The fixed outer body of a robot-joint reducer. It holds a ring of pins and two main bearings, and bolts to the robot's base. Heights z are from the seat of the bolt heads, positive toward the arm.

- Base casting: seat at z = -24, 222 mm across; bore 190 H7 behind it; sixteen M8 screws on a 204 mm circle, the first at 11.25 degrees.
- Main bearings: outer rings 176 mm, 17 mm wide, reaching outward from z = -1 and z = -25; their inner rings turn and end at the same heights.
- Forty pins of 6 mm on a 150 mm circle between the bearings, free to turn, up to 3.6 kN each.
- Oil seal 178 x 10, outer face at z = 26.5. O-ring 183.74 x 3.53 against the 190 mm bore.
- Emergency torque 3,920 N m, tilting moment 2,150 N m.
- A stuck unit must come off its seat without levering.
- 10,000 a year.

Pins, bearings and pilot must share one axis, so all their seats are in one piece. It is forged in 42CrMo4 and tempered, because the walls are thin: 4.3 mm between the O-ring groove and the rear bearing. Then it is turned, and the seats are ground.

The pin land has a bore of 150 mm, so each pin lies half sunk in its groove. The grooves are form-ground last, from the finished bearing seats. The land is also the shoulder for both outer rings, from 166 mm outward. Inside that it is cut back 0.5 mm at each end, to stay off the turning inner rings.

The front collar is 186 mm across with a 2 mm fillet, which just clears 13 mm screw heads on the 204 mm circle. The flange has 9 mm holes for the M8 screws. Two M10 threads, opposite each other and midway between bolts, take jacking screws.

CAD program (CadQuery, mm):

```python
"""Housing."""

import math
import cadquery as cq

LEAD = 0.5  # lead-in of seats and bores
EDGE = 1  # chamfer of outer edges, and of the mouths of mounting holes
FLANGE_D = 222
FLANGE_T = 24
COLLAR_D = 186
COLLAR_FRONT = 27
COLLAR_FILLET = 2
PILOT_D, PILOT_FILLET = 190, 1
COLLAR_REAR = -43
ORING_GROOVE_D, ORING_GROOVE_W, ORING_Z = 184.6, 4.8, -35  # the casting's bore squeezes the cord by 23%
BOLT_CIRCLE = 204
BOLTS = 16
BOLT_HOLE = 9  # for M8, ISO 273 medium
JACK_THREAD = 10
JACK_ANGLES = (112.5, 292.5)
SHOULDER_D = 166  # the main bearings' outer rings bear outside it
LAND_RELIEF = 0.5  # keeps the pin land off the inner rings
PINS = 40
PIN_CIRCLE = 150
PIN_D = 6
PIN_CHAMFER = 0.4
STAGE_FRONT = -1
STAGE_HALF = 12  # half the distance between the main bearings
STAGE_MIDDLE = STAGE_FRONT - STAGE_HALF
STAGE_REAR = STAGE_MIDDLE - STAGE_HALF
MAIN_OD = 176
MAIN_HOUSED = MAIN_OD - 0.04  # N7
SEAL_OD = 178
SEAL_W = 10
SEAL_FACE = 26.5


def polar(radius, angle):
    return radius * math.cos(math.radians(angle)), radius * math.sin(math.radians(angle))


BOLT_SPOTS = [polar(BOLT_CIRCLE / 2, 360 * (k + 0.5) / BOLTS) for k in range(BOLTS)]
JACK_SPOTS = [polar(BOLT_CIRCLE / 2, a) for a in JACK_ANGLES]
PIN_SPOTS = [polar(PIN_CIRCLE / 2, 360 * k / PINS) for k in range(PINS)]


def turned(*corners):
    """A round piece about z, from the corners (diameter, z) of its half section."""
    points = [(d / 2, z) for d, z in corners]
    return cq.Workplane("XZ").polyline(points).close().revolve(360, (0, 0), (0, 1))


def rims(*corners):
    """Picks the circular edges at the corners (diameter, z)."""
    def picked(edge):
        return edge.geomType() == "CIRCLE" and any(
            abs(edge.radius() - d / 2) < 1e-3 and abs(edge.Center().z - z) < 1e-3 for d, z in corners)
    return picked


def through_holes(spots, d, z0, z1, lead0, lead1):
    """The room of holes from z0 up to z1 with a chamfer at each mouth."""
    room = turned(
        (0, z0), (d + 2 * lead0, z0), (d, z0 + lead0), (d, z1 - lead1), (d + 2 * lead1, z1), (0, z1)).val()
    return cq.Workplane("XY").pushPoints(spots).eachpoint(lambda loc: room.moved(loc))


land_front, land_rear, seal_seat = STAGE_FRONT - LAND_RELIEF, STAGE_REAR + LAND_RELIEF, SEAL_FACE - SEAL_W
groove_front, groove_rear = ORING_Z + ORING_GROOVE_W / 2, ORING_Z - ORING_GROOVE_W / 2

housing = (
    turned(
        (SEAL_OD, COLLAR_FRONT), (COLLAR_D, COLLAR_FRONT), (COLLAR_D, 0), (FLANGE_D, 0),
        (FLANGE_D, -FLANGE_T), (PILOT_D, -FLANGE_T), (PILOT_D, groove_front), (ORING_GROOVE_D, groove_front),
        (ORING_GROOVE_D, groove_rear), (PILOT_D, groove_rear), (PILOT_D, COLLAR_REAR), (MAIN_HOUSED, COLLAR_REAR),
        (MAIN_HOUSED, STAGE_REAR), (SHOULDER_D, STAGE_REAR), (SHOULDER_D - 2 * LAND_RELIEF, land_rear), (PIN_CIRCLE, land_rear),
        (PIN_CIRCLE, land_front), (SHOULDER_D - 2 * LAND_RELIEF, land_front), (SHOULDER_D, STAGE_FRONT), (MAIN_HOUSED, STAGE_FRONT),
        (MAIN_HOUSED, seal_seat), (SEAL_OD, seal_seat))
    .edges().filter(rims((SEAL_OD, COLLAR_FRONT), (MAIN_HOUSED, COLLAR_REAR), (MAIN_HOUSED, seal_seat)))
    .chamfer(LEAD)
    .edges().filter(rims((COLLAR_D, COLLAR_FRONT), (FLANGE_D, 0), (FLANGE_D, -FLANGE_T), (PILOT_D, COLLAR_REAR)))
    .chamfer(EDGE)
    .edges().filter(rims((COLLAR_D, 0))).fillet(COLLAR_FILLET)
    .edges().filter(rims((PILOT_D, -FLANGE_T))).fillet(PILOT_FILLET)
)

# half-round grooves of the ring pins, finished last, true to the ground bearing seats
housing = housing.cut(through_holes(PIN_SPOTS, PIN_D, land_rear, land_front, PIN_CHAMFER, PIN_CHAMFER))
housing = housing.cut(through_holes(BOLT_SPOTS, BOLT_HOLE, -FLANGE_T, 0, LEAD, EDGE))
housing = housing.cut(through_holes(JACK_SPOTS, JACK_THREAD, -FLANGE_T, 0, LEAD, LEAD))

result = housing
```
